- Job: one of two cheeks that carry a sprung drive-wheel arm under a floor robot. The arm swings between them.
- Datum: the arm's pivot axis, 50 mm above the floor.
- Above: the flat underside of a 3 mm steel chassis plate, 115 mm over the datum.
- Pivot pin: 12 mm, at the datum. A second 12 mm pin, which limits the arm's droop, lies 30 mm behind and 86 mm above.
- The arm's bush flange can bear sideways on the cheek. The two cheeks stand 91.2 mm apart, which leaves the arm 0.6 mm of play on each side.
- Load: a tyre carrying 220 N at friction 0.6 pushes sideways with 132 N, and one cheek may take it all. Driving adds up to 180 N fore and aft for the pair.
- Room: a caster wheel sweeps to 27 mm ahead of the datum. Stay 25 mm clear of the floor.
- Indoors, with dust and damp carpet.
- 800 a year.

The sideways push decides this part. 132 N acting 115 mm below the chassis bends the cheek with 15.2 Nm across its thin direction.

I use 5 mm S235, laser-cut flat, because the chassis is steel and the cheek can be welded to it. Two tabs, each 20 mm long, stand in slots in the chassis and set the position, but they don't hold the cheek square: a tilt of 0.3° moves the pivot hole 0.6 mm sideways, which is all the play the arm has there. So the two cheeks are welded with a 91.2 mm spacer pinned between them. If the tabs alone carried the moment, the stress would be 15,200/(2 × 20 × 5²/6) = 91 MPa, well under the 235 MPa yield.

The plate is 74 mm long at the top, where the moment is greatest. It tapers to a narrow foot around the pivot. Its front edge stays 5 mm behind the caster's sweep. Its lowest edge is 34 mm above the floor.

Both pin holes are drilled to 12.2 mm, so the pins push in by hand at service. The part is powder-coated with the chassis.

CAD program (OpenSCAD, mm):

```openscad
// Arm hanger. The origin lies on the floor, 120 behind the pivot axis and midway through the plate's thickness; -y is ahead and +z is up.

$fn = 96;

CHASSIS_Z = 165;
TAB_L = 20;
TAB_H = 2.5;
ARM_PIVOT = [-120, 50];
HANGER_T = 5;
HANGER_TABS = [-126, -84];
STOP_PIN = [-90, 136];

eps = 0.01;

y = ARM_PIVOT[0];
z = ARM_PIVOT[1];
front = HANGER_TABS[0] - 16;
rear = HANGER_TABS[1] + 16;


// On the upper edge of a plate that hangs under the chassis.
module tabs(ys) {
    for (y = ys)
        translate([y - TAB_L / 2, CHASSIS_Z - eps])
            square([TAB_L, TAB_H + eps]);
}


// The plate's outline, drawn in (y, z).
module outline() {
    difference() {
        union() {
            polygon([
                [front, CHASSIS_Z],
                [y - 16, z - 8],
                [y - 8, z - 16],
                [y + 12, z - 16],
                [rear, STOP_PIN[1] - 10],
                [rear, CHASSIS_Z]
            ]);
            tabs(HANGER_TABS);
        }
        for (at = [ARM_PIVOT, STOP_PIN])
            translate(at)
                circle(d = 12.2);
    }
}


rotate([90, 0, 90])
    linear_extrude(HANGER_T, center = true)
        outline();
```
